- Holds the bearings of one driven wheel on an indoor robot. Datum: the inboard face of the side plate, positive outboard along the axle.
- The side plate is 12 thick, with a 62 H7 bore and six M6 threads on an 82 circle, the first at 30°.
- Two 6204 bearings (20 x 47 x 14) sit on the axle from 4 to 18 and from 30 to 44, with a spacer between their inner rings. They go in from inboard, already on the axle.
- A motor mount is clamped to the inboard side by the same six screws. It centres on its 62 mm bore.
- Outboard, a 27 mm spacer turns with the axle, and the wheel's hub begins at 56.
- The wheel's middle is at 68 and carries 221 N at rest, with shocks from door sills.
- The axle must not wander endways.
- 20 a year.

The wheel overhangs its bearings: the outer one carries 221 x (68 - 11) / 26 = 485 N at rest. The housing therefore reaches out through the side plate, to 47 mm, 9 short of the hub.

It is turned from 6061-T6. A 96 mm flange, 8 thick, lies against the inboard face of the plate. The barrel is 61.95 mm to enter the 62 bore, and a 3 mm spigot of the same diameter on the other side centres the motor mount. The barrel's wall is about 7.5 mm.

Both bearings share one straight bore, so they lie in line. It is 0.02 under 47, for a press fit that keeps the outer rings from creeping. The housing is warmed to 80 °C for assembly, which opens the bore by about 0.07 mm: the bearings then slip in on their axle, and no pressing force goes through the balls. A lip with a 41 mm opening stops the bearings outboard and clears the 27 mm spacer. A circlip in a groove closes the inboard end; lip and groove each stand 0.15 mm off the bearings.

The second end is turned in bored soft jaws, and the flange is drilled in a jig.

The model, in CadQuery:

```python
"""Bearing housing.

z = 0 is the end of the spigot, 11 inboard of the side plate's inboard face; z points outboard.
HUB_X, SIDE_X and the other stations in X count from the robot's middle.
"""

import math
import cadquery as cq

CLEAR = {3: 3.4, 4: 4.5, 5: 5.5, 6: 6.6, 8: 9.0}
SPIGOT_PLAY = 0.05
CHAMFER = 0.5
SEAT_FIT = -0.02  # N7 round the outer ring of a bearing in aluminium
HUB_X = 288
WHEEL_BEARING = (20, 47, 14)  # 6204, with C3 clearance, as both its rings are pressed
_, HOUSING_BORE, WHEEL_BEARING_W = WHEEL_BEARING
AXLE_SPACER_L = 12
OUTER_BEARING_X = HUB_X - AXLE_SPACER_L - WHEEL_BEARING_W
INNER_BEARING_X = OUTER_BEARING_X - AXLE_SPACER_L - WHEEL_BEARING_W
END_FLOAT = 0.15
CIRCLIP_GROOVE_D = 49.5
CIRCLIP_GROOVE_W = 1.85
HOUSING_D, HOUSING_LIP_D, HOUSING_LIP, HOUSING_SPIGOT = 62, 41, 3, 3
FLANGE_D = 96
FLANGE_CIRCLE = 82
HOUSING_FLANGE_T = 8
SIDE_X = 232
HOUSING_X = SIDE_X - HOUSING_FLANGE_T


def polar(radius, angle):
    return radius * math.cos(math.radians(angle)), radius * math.sin(math.radians(angle))


def circle_of(diameter, count, first=0):
    return [polar(diameter / 2, first + 360 * k / count) for k in range(count)]


def cylinder(diameter, length, z=0):
    return cq.Workplane("XY", origin=(0, 0, z)).circle(diameter / 2).extrude(length)


FLANGE_SCREWS = circle_of(FLANGE_CIRCLE, 6, 30)
HOUSING_START = HOUSING_X - HOUSING_SPIGOT
CIRCLIP_GROOVE_Z = INNER_BEARING_X - END_FLOAT - CIRCLIP_GROOVE_W - HOUSING_START
HOUSING_SEAT_L = OUTER_BEARING_X + WHEEL_BEARING_W + END_FLOAT - HOUSING_START
HOUSING_L = OUTER_BEARING_X + WHEEL_BEARING_W + HOUSING_LIP - HOUSING_START

spigot = HOUSING_D - SPIGOT_PLAY
housing = (
    cylinder(spigot, HOUSING_L)
    .union(cylinder(FLANGE_D, HOUSING_FLANGE_T, HOUSING_SPIGOT))
    .cut(cylinder(HOUSING_BORE + SEAT_FIT, HOUSING_SEAT_L))
    .cut(cylinder(HOUSING_LIP_D, HOUSING_L))
)

# both ends, the flange's rim and the lip's inner edge
housing = housing.faces("<Z or >Z").edges().chamfer(CHAMFER)
housing = housing.edges(cq.selectors.RadiusNthSelector(-1)).chamfer(CHAMFER)
housing = housing.edges(cq.selectors.RadiusNthSelector(0)).edges("<Z").chamfer(CHAMFER)

screw_holes = cq.Workplane("XY").pushPoints(FLANGE_SCREWS).circle(CLEAR[6] / 2).extrude(HOUSING_L)
housing = housing.cut(cylinder(CIRCLIP_GROOVE_D, CIRCLIP_GROOVE_W, CIRCLIP_GROOVE_Z)).cut(screw_holes)

result = housing
```
